- Base of an operator's console on the side of a woodworking machine; the cover with display and buttons fits over it.
- Datum: the console's centre, on top of its two support arms.
- Arms: 30 mm square tubes along x, centred on y = ±120, ending at x = -110.
- Cover: a sheet box, 276 x 456 inside, that reaches down to the arms' level. Its M4 screws enter through the two faces across x, at y = ±170 and 13 above the arms.
- Two cables of 6 to 10 mm come up from below, between the arms, through M22 glands 27 across flats.
- People lean on the console; fine wood dust settles on it.
- The cover must come off without disturbing the arms.
- Three a year.

At three a year this is a job for laser and press brake: a shallow tray of 2 mm DC01 sheet, powder coated. The upturned walls stiffen the floor, overlap the cover against dust and give its screws something to hold. Left open, the reliefs at the four corners would be holes about 5 mm square in the floor, through which fine dust gets in past that overlap. So after coating, each relief and the seam above it are filled from inside with polyurethane sealant, against tape round the outside that keeps it flush with the walls. It sets before the cover goes on, so that the cover doesn't stick to it.

Outside it measures 275.4 x 455.4 mm, 0.3 mm less than the cover on every side, which leaves room for the coating. The walls are 24 mm high, so the cover's screws at 13 mm sit clear of both bend and rim. A 2 mm wall holds fewer than three turns of M4, so rivet nuts go into four countersunk holes.

Four M6 screws stand directly over the arms at x = ±80, so that a leaning hand loads the tubes and not free sheet. The two 22.5 mm gland holes are 50 mm apart at x = 60, which leaves at least 18 mm between the glands for a spanner.

The part in CadQuery (millimetres):

```python
"""Console floor."""

import cadquery as cq

SHEET_T, SHEET_R, LID_H, LID_SCREW_Z, LID_PLAY = 2, 2, 24, 13, 0.3
CORNER_CUT, CORNER_SEAM = SHEET_T + SHEET_R + 1, SHEET_T + 0.3
CONSOLE = (280, 460, 88)
CONSOLE_ARM_YS = (-120, 120)
CONSOLE_ARM_HOLES = (-80, 80)
CONSOLE_SCREW_YS = (-170, 170)
GLANDS_AT = ((60, 25), (60, -25))
BUTTON_HOLE = 22.5
CLEAR = {4: 4.5, 5: 5.5, 6: 6.6, 8: 9, 10: 11, 12: 13.5, 16: 18}
RIVET_NUTS = {4: (6, 8, 4.5), 6: (9, 11.5, 6.5)}  # hole, length as set, thread length


def channel(plane, span, run, height):
    """A sheet floor with two opposite walls folded up."""
    half, bend = span / 2, SHEET_R + SHEET_T
    return (
        cq.Workplane(plane)
        .moveTo(-half, height)
        .lineTo(-half, bend)
        .tangentArcPoint((bend, -bend))
        .lineTo(half - bend, 0)
        .tangentArcPoint((bend, bend))
        .lineTo(half, height)
        .lineTo(half - SHEET_T, height)
        .lineTo(half - SHEET_T, bend)
        .tangentArcPoint((-SHEET_R, -SHEET_R))
        .lineTo(-half + bend, SHEET_T)
        .tangentArcPoint((-SHEET_R, SHEET_R))
        .lineTo(-half + SHEET_T, height)
        .close()
        .extrude(run / 2 - CORNER_CUT, both=True)
    )


def tray(length, width, height):
    """A sheet floor on z = 0 with four walls folded up; the corners close above a small relief."""
    seam_z = CORNER_CUT + 2
    upper = cq.Workplane("XY", origin=(0, 0, seam_z))
    side_walls = (
        upper.rarray(length - SHEET_T, 1, 2, 1)
        .rect(SHEET_T, width - 2 * CORNER_SEAM)
        .extrude(height - seam_z)
    )
    end_walls = (
        upper.rarray(1, width - SHEET_T, 1, 2)
        .rect(length - 2 * CORNER_SEAM, SHEET_T)
        .extrude(height - seam_z)
    )
    return (
        channel("XZ", length, width, height)
        .union(channel("YZ", width, length, height))
        .union(side_walls)
        .union(end_walls)
    )


def nut_holes(body, m, points, plane, wall):
    """For countersunk rivet nuts."""
    d = RIVET_NUTS[m][0]
    return body.copyWorkplane(cq.Workplane(plane)).pushPoints(points).cskHole(d, d + 2, 90, depth=wall)


length, width = [side - 2 * (SHEET_T + LID_PLAY) for side in CONSOLE[:2]]
floor = tray(length, width, LID_H)  # after coating, sealant fills the corner reliefs and seams, flush with the walls
floor = (
    floor.copyWorkplane(cq.Workplane("XY", origin=(0, 0, SHEET_T)))
    .pushPoints([(x, y) for x in CONSOLE_ARM_HOLES for y in CONSOLE_ARM_YS])
    .hole(CLEAR[6], depth=SHEET_T)
    .pushPoints(GLANDS_AT)
    .hole(BUTTON_HOLE, depth=SHEET_T)
)
for s in (-1, 1):
    wall_plane = cq.Plane(origin=(s * length / 2, 0, LID_SCREW_Z), xDir=(0, 1, 0), normal=(s, 0, 0))
    floor = nut_holes(floor, 4, [(y, 0) for y in CONSOLE_SCREW_YS], wall_plane, SHEET_T)

result = floor
```
